A gripper's finger rides on this jaw, which a sloping wing drives 6 mm outward and back in a greased, dusty aluminium channel. From the middle of the jaw's lower inner edge (X outward, Z up), the channel is 12.3 mm wide and ends at X 37.5, with three 15-degree grooves a side at Z 1.8, 5.1 and 8.4, 17.8 across their 1 mm floors; the finger sits at Z 16 on M4 screws and 6 mm sleeves at X 13.8 and 26.8, and may pull up with 1,100 N. With the jaw closed, the wing, 9.5 wide and 3 thick on a 4.5 web with 2.8 free behind it, leans 38 degrees from Z, lower end outward, its outer face through X 8.7, Z 5.9, and pushes or pulls with up to 440 N; a fixed plate reaches X 9.4 at Z 13.8, an adjustable switch cam 8.3 wide and 4 high rides at Z 5 beyond X 18, its nose reaching down to Z -1 for an inductive switch below, and 8,000 jaws are needed yearly.

Sliding under load calls for a hard skin, so the jaw is milled from 16MnCr5, case-hardened and ground on its rib flanks. Three ribs a side give six loaded flanks of about 2.4 x 29 mm, and 1,100 N over 420 mm² is 2.6 MPa. Small reliefs at the rib roots let the grinding wheel run out. At 31 mm long, the jaw stays inside the channel when open.

The wing runs in an oblique T-slot with 0.06 mm of play on each face. Its floor takes the push and two lips, 2.5 mm thick, take the pull. A 3 degree ramp relieves the lips' tips, so the load falls where ribs back the cheeks. A notch flares the mouth for assembly.

The inner end is only 13.6 mm high and passes under the fixed plate. A pocket 8.4 mm wide, open below and at the outer end, holds the cam, with an M2 thread in its end wall to lock it.

The part in CadQuery (millimetres):

```python
"""Base jaw, drawn from the middle of its lower inner edge.
The rib and root levels, SENSOR_STOP_Z, HOOK_Z and WING_X count from the gripper's middle and base, 0.5 mm inside and 24 mm below that edge."""

import cadquery as cq
from math import cos, radians, sin, tan

DRILL_POINT = 118
EDGE, THREAD_MOUTH = 0.3, 0.2  # edge breaks and lead-ins
WEDGE_ANGLE = 38  # from Z
JAW_WIDTH, OVER_RIBS = 12, 17.5
RIB_COUNT, RIB_PITCH, RIB_TIP, RIB_FLANK, FIRST_RIB_Z = 3, 3.3, 1, 15, 25.8
RIB_LEVELS = [FIRST_RIB_Z + k * RIB_PITCH for k in range(RIB_COUNT)]
ROOT_RELIEF_WIDTH, ROOT_RELIEF_DEPTH = 1, 0.2  # run-out for the grinding wheel beside each rib
ROOT_LEVELS = [FIRST_RIB_Z + (k - 0.5) * RIB_PITCH for k in range(RIB_COUNT + 1)]
SENSOR_STOP_Z = 22.5
FREE_ZONE = 4.5
HOOK_Z = 29.9
WING_X = 9.2
WING_T = 3
HOOK_GROOVE = 2.8
JAW_X, JAW_Z, JAW_LENGTH, JAW_HEIGHT = 0.5, 24, 31, 16
STEP_LENGTH, STEP_HEIGHT, JAW_EDGE = 9.8, 13.6, 0.4
RIB_LEAD, RIB_EDGE = 2, 0.2  # the ribs' inner ends are bevelled, their outer ends chamfered
FINGER_X, FINGER_PITCH = 13.8, 13
FINGER_SEAT_D, FINGER_SEAT_DEPTH = 6, 2.5  # H7 seats for 6 mm centring sleeves
FINGER_THREAD = (4, 0.7, 8, 9.1)  # d, pitch, depth, drilled
WEDGE_PLAY, LIP_GAP = 0.06, 0.25  # the slot is milled to size, and its play takes up what the quench moves it
TEE_WIDTH, TEE_NECK = 9.8, 5.3
ENTRY_D, ENTRY_X, ENTRY_Y, ENTRY_DROP = 3.2, -0.6, 3.9, 0.8  # a notch flares the slot's cheeks and ramps its lips for the wing
RAMP_FROM, RAMP_ANGLE = 8, 3  # along the slot; the lips' tips fall away, so the wing bears only where ribs back the cheeks
WING_FACE = (WING_X - JAW_X) * cos(radians(WEDGE_ANGLE)) + (HOOK_Z - JAW_Z) * sin(radians(WEDGE_ANGLE))
TEE_FLOOR, TEE_ROOF = WING_FACE + WEDGE_PLAY, WING_FACE - WING_T - WEDGE_PLAY
TEE_MOUTH = WING_FACE - WING_T - HOOK_GROOVE + LIP_GAP
ENTRY_Z = TEE_ROOF / sin(radians(WEDGE_ANGLE)) - ENTRY_DROP
CAM_POCKET_X, CAM_POCKET_WIDTH, CAM_POCKET_CORNER, CAM_PLAY = 18, 8.4, 1.25, 0.1
CAM_HEIGHT = 4
CAM_Z = SENSOR_STOP_Z + FREE_ZONE + CAM_HEIGHT / 2 - JAW_Z
CAM_POCKET_DEPTH = CAM_Z + CAM_HEIGHT / 2 + CAM_PLAY
CAM_SCREW_Y = 2.2
LOCK_THREAD = (2, 0.4, 6.1, 6.8)


def point_length(d):
    return d / 2 / tan(radians(DRILL_POINT / 2))


def stepped_hole(*steps, mouth=0, point=False):
    """A hole down from z = 0: steps of (diameter, depth), a chamfered mouth, a flat floor or a drill point."""
    (first, _), (last, deepest) = steps[0], steps[-1]
    outline, top = [(0, 0)] + [(first / 2 + mouth, 0)] * bool(mouth), mouth
    for d, depth in steps:
        outline += [(d / 2, -top), (d / 2, -depth)]
        top = depth
    outline.append((0, -deepest - point * point_length(last)))
    return cq.Workplane("XZ").polyline(outline).close().revolve(360, (0, 0, 0), (0, 1, 0))


def tapped_hole(thread, mouth=THREAD_MOUTH, point=True):
    d, pitch, depth, drilled = thread
    return stepped_hole((d, depth), (d - pitch, drilled), mouth=mouth, point=point)


def rib_half(y, play=0):
    """Half a rib's thickness at y from the jaw's middle."""
    return RIB_TIP / 2 + (OVER_RIBS / 2 - y) * tan(radians(RIB_FLANK)) + play / cos(radians(RIB_FLANK))


def guide_outline(bottom, top, side_play=0, flank_play=0):
    """The ribbed section of a jaw or, with play, of the channel, as (y, height above the gripper's base)."""
    root, tip = JAW_WIDTH / 2 + side_play, OVER_RIBS / 2 + side_play
    side = [(root, bottom)]
    for z in RIB_LEVELS:
        for y, way in ((root, -1), (tip, -1), (tip, 1), (root, 1)):
            side.append((y, z + way * rib_half(y, flank_play)))
    side.append((root, top))
    return side + [(-y, z) for y, z in reversed(side)]


# Ribs, whose outer ends are chamfered so that they don't scrape the guides
jaw = (
    cq.Workplane("YZ", origin=(0, 0, -JAW_Z))
    .polyline(guide_outline(JAW_Z, JAW_Z + STEP_HEIGHT))
    .close()
    .extrude(JAW_LENGTH)
    .faces(">X")
    .edges()
    .chamfer(RIB_EDGE)
)

# Body, which steps down to run under the top plate
body = cq.Workplane(origin=(STEP_LENGTH, 0, 0)).box(
    JAW_LENGTH - STEP_LENGTH, JAW_WIDTH, JAW_HEIGHT, centered=(False, True, False)
)
jaw = jaw.union(body).faces(">Z").edges().chamfer(JAW_EDGE)
reliefs = (
    cq.Workplane("YZ")
    .pushPoints([(side * (JAW_WIDTH - ROOT_RELIEF_DEPTH), z - JAW_Z) for side in (-1, 1) for z in ROOT_LEVELS])
    .rect(JAW_WIDTH, ROOT_RELIEF_WIDTH)
    .extrude(JAW_LENGTH)
)
lead = (
    cq.Workplane()
    .polyline([(0, JAW_WIDTH / 2), (RIB_LEAD, OVER_RIBS / 2), (0, OVER_RIBS / 2)])
    .close()
    .extrude(JAW_HEIGHT)
)
jaw = jaw.cut(reliefs).cut(lead).cut(lead.mirror("XZ"))

# Oblique T-slot for the wing
wedge = cq.Plane.XY().rotated((0, -WEDGE_ANGLE, 0))
tee_side = [
    (-1, TEE_WIDTH / 2),
    (TEE_MOUTH, TEE_WIDTH / 2),
    (TEE_MOUTH, TEE_NECK / 2),
    (TEE_ROOF, TEE_NECK / 2),
    (TEE_ROOF, TEE_WIDTH / 2),
    (TEE_FLOOR, TEE_WIDTH / 2),
]
tee = (
    cq.Workplane(wedge)
    .polyline(tee_side + [(x, -y) for x, y in reversed(tee_side)])
    .close()
    .extrude(JAW_LENGTH, both=True)
)
ramp_outline = (
    cq.Workplane(cq.Plane(wedge.xDir * TEE_ROOF, wedge.zDir, wedge.xDir * -1))
    .center(RAMP_FROM + JAW_HEIGHT / 2, 0)
    .slot2D(JAW_HEIGHT + TEE_WIDTH, TEE_WIDTH)
    .val()
)
ramp_dir = cq.Plane.XY().rotated((0, -WEDGE_ANGLE - RAMP_ANGLE, 0)).zDir
ramp = cq.Workplane(obj=cq.Solid.extrudeLinear(ramp_outline, [], ramp_dir * JAW_HEIGHT))
entry = (
    cq.Workplane(origin=(ENTRY_X, 0, ENTRY_Z))
    .slot2D(2 * ENTRY_Y + ENTRY_D, ENTRY_D, 90)
    .extrude(JAW_HEIGHT)
)
jaw = jaw.cut(tee).cut(ramp).cut(entry)

# Cam pocket and the locking screw's thread
cam_pocket = (
    cq.Workplane(origin=(CAM_POCKET_X, 0, 0))
    .box(JAW_LENGTH, CAM_POCKET_WIDTH, CAM_POCKET_DEPTH, centered=(False, True, False))
    .edges("|Z")
    .fillet(CAM_POCKET_CORNER)
)
lock_hole = (
    tapped_hole(LOCK_THREAD, mouth=0)
    .rotate((0, 0, 0), (0, 1, 0), 90)
    .translate((CAM_POCKET_X, CAM_SCREW_Y, CAM_Z))
)
jaw = jaw.cut(cam_pocket).cut(lock_hole)

# Finger mounting; the outer hole runs out into the pocket
for x in (FINGER_X, FINGER_X + FINGER_PITCH):
    jaw = jaw.cut(tapped_hole(FINGER_THREAD).translate((x, 0, JAW_HEIGHT)))
    jaw = jaw.cut(stepped_hole((FINGER_SEAT_D, FINGER_SEAT_DEPTH), mouth=EDGE).translate((x, 0, JAW_HEIGHT)))

result = jaw
```
